The user squeezes this handle to lock a pair of pliers. It drives the jaw at one rivet and is braced by a toggle link at another. Take the jaw rivet as origin, with x along the grip and y toward the other handle.

- Jaw, 6.4 mm thick, on a 6 mm rivet at (0, 0).
- Link, 6 mm thick, on a 6 mm rivet at (25.9, 17.1). It swings 72° and leaves on the +y side.
- Load: 8.4 kN, pressing the two rivets toward each other.
- In the open position the link's toe comes to (22.9, 6.4) and must be stopped there.
- Release lever, 6.3 mm wide, on a 3 mm rivet at (75, 23.5). Locked, its nose needs a rest at (58, 16). Its tail, near x = 143, must be free to the finger.
- A soft grip covers the handle from x = 64 rearward and must not creep off.
- Hand force 300 N, in oil and rain. 200,000 are needed a year.

Two flat pieces and a lever all have to sit between cheeks, so the handle is a U-channel pressed from 2 mm sheet, 6.7 mm wide inside. At 8.4 kN each cheek carries 4.2 kN, which is 350 MPa of bearing pressure on a 6 mm rivet. That asks for a hard surface: 16MnCr5, case hardened and nickel plated.

The mouth faces the other handle. Ahead of about x = 12 there is no back, only cheeks, so the jaw can turn between them. From there the back rises in a gentle curve and runs level at y = 15.3 outside. Its inner face stops the link's toe and supports the lever's nose, so neither needs a separate stop.

The rims stand at y = 30.3 over the lever's rivet and fall to 19.3 at the tip, which leaves the lever's tail above them. A tooth 1.3 mm high on each rim, at x = 84.5, gives the grip an edge to snap behind.

CAD program (OpenSCAD, mm):

```openscad
// Moving handle.

$fn = 96;

BC = 31;
C_ANGLE = 33.5;
SHEET = 2;
JAW_T = 6.4;
CHANNEL = JAW_T + 0.3;
HANDLE_W = CHANNEL + 2 * SHEET;
BACK_R = 5;
RIVET_HOLE = 6.15;
PIN_HOLE = 3.2;
BACK_Y = 15.3;
HANDLE_L = 151;
RIM_Y = 30.3;
CATCH_X = 84.5;  // a tooth on each rim, behind which the grip's bridge snaps
CATCH_H = 1.3;

// Corners run counterclockwise: x, y and, where rounded, the radius.
HANDLE_FORM = [[-25, -25], [16, -25], [11.5, -4, 1], [46, BACK_Y, 112],
               [175, BACK_Y], [175, 55], [-25, 55]];
HANDLE_SIDE = [[-12, -1.2, 6.8], [-0.5, -10, 6.8], [8.5, -4, 1.5], [10.4, -0.6, 1],
               [13.3, -5.5], [60, 8], [HANDLE_L, 8],
               [HANDLE_L, 19.3, 2], [113, 22.5, 40], [88, RIM_Y + CATCH_H, 6],
               [CATCH_X, RIM_Y + CATCH_H, 0.5], [CATCH_X, RIM_Y, 0.5],
               [42, RIM_Y, 50], [16, 21.5, 80]];
LEVER_AT = [75, 23.5];

function polar(length, angle) = length * [cos(angle), sin(angle)];
function xy(p) = [p[0], p[1]];
function unit(v) = v / norm(v);
function left(v) = [-v[1], v[0]];

// The points of one corner, moved inwards by inset.
function corner(before, at, after, radius, inset) =
    let (
        u = unit(at - before),
        v = unit(after - at),
        miter = (left(u) + left(v)) / (1 + u * v),
        turn = atan2(cross(u, v), u * v),
        r = sign(turn) * radius,
        centre = at + r * miter,
        start = atan2(left(u)[1], left(u)[0]),
        steps = ceil(abs(turn) / 360 * $fn * max(1, sqrt(radius / 5)))
    )
    radius == 0
        ? [at + inset * miter]
        : [for (i = [0 : steps]) centre - polar(r - inset, start + turn * i / steps)];

// A closed outline of straight sides, each corner rounded by its radius.
function outline(corners, inset = 0) =
    let (n = len(corners))
    [for (i = [0 : n - 1])
        let (c = corners[i])
        each corner(xy(corners[(i + n - 1) % n]), xy(c), xy(corners[(i + 1) % n]),
                    len(c) > 2 ? c[2] : 0, inset)];

module prism(corners, width = 40) {
    linear_extrude(height = width, center = true)
        polygon(outline(corners));
}

// The outside of a pressed channel before it is trimmed, or with an inset its inside.
module pillow(corners, width, radius, inset = 0) {
    half = width / 2 - inset;
    r = radius - inset;
    step = 360 / $fn;

    // inset and height of each ring, from the bottom face to the top face
    levels = concat(
        [for (a = [0 : step : 90]) [inset + r * (1 - sin(a)), -half + r * (1 - cos(a))]],
        [for (a = [90 : -step : 0]) [inset + r * (1 - sin(a)), half - r * (1 - cos(a))]]
    );
    n = len(outline(corners));
    top = (len(levels) - 1) * n;

    polyhedron(
        points = [for (level = levels)
            for (p = outline(corners, level[0])) [p[0], p[1], level[1]]],
        faces = concat(
            [[for (i = [0 : n - 1]) i]],
            [for (k = [0 : len(levels) - 2])
                for (i = [0 : n - 1])
                    let (j = (i + 1) % n)
                    [k * n + i, (k + 1) * n + i, (k + 1) * n + j, k * n + j]],
            [[for (i = [n - 1 : -1 : 0]) top + i]]
        ),
        convexity = 6
    );
}

module rivet_holes() {
    for (at = [[0, 0], polar(BC, C_ANGLE)])
        translate(at)
            cylinder(h = 2 * HANDLE_W, d = RIVET_HOLE, center = true);
}

module pin_hole() {
    translate(LEVER_AT)
        cylinder(h = 2 * HANDLE_W, d = PIN_HOLE, center = true);
}

module handle() {
    difference() {
        intersection() {
            pillow(HANDLE_FORM, HANDLE_W, BACK_R);
            prism(HANDLE_SIDE);
        }
        pillow(HANDLE_FORM, HANDLE_W, BACK_R, SHEET);
        rivet_holes();
        pin_hole();
    }
}

handle();
```
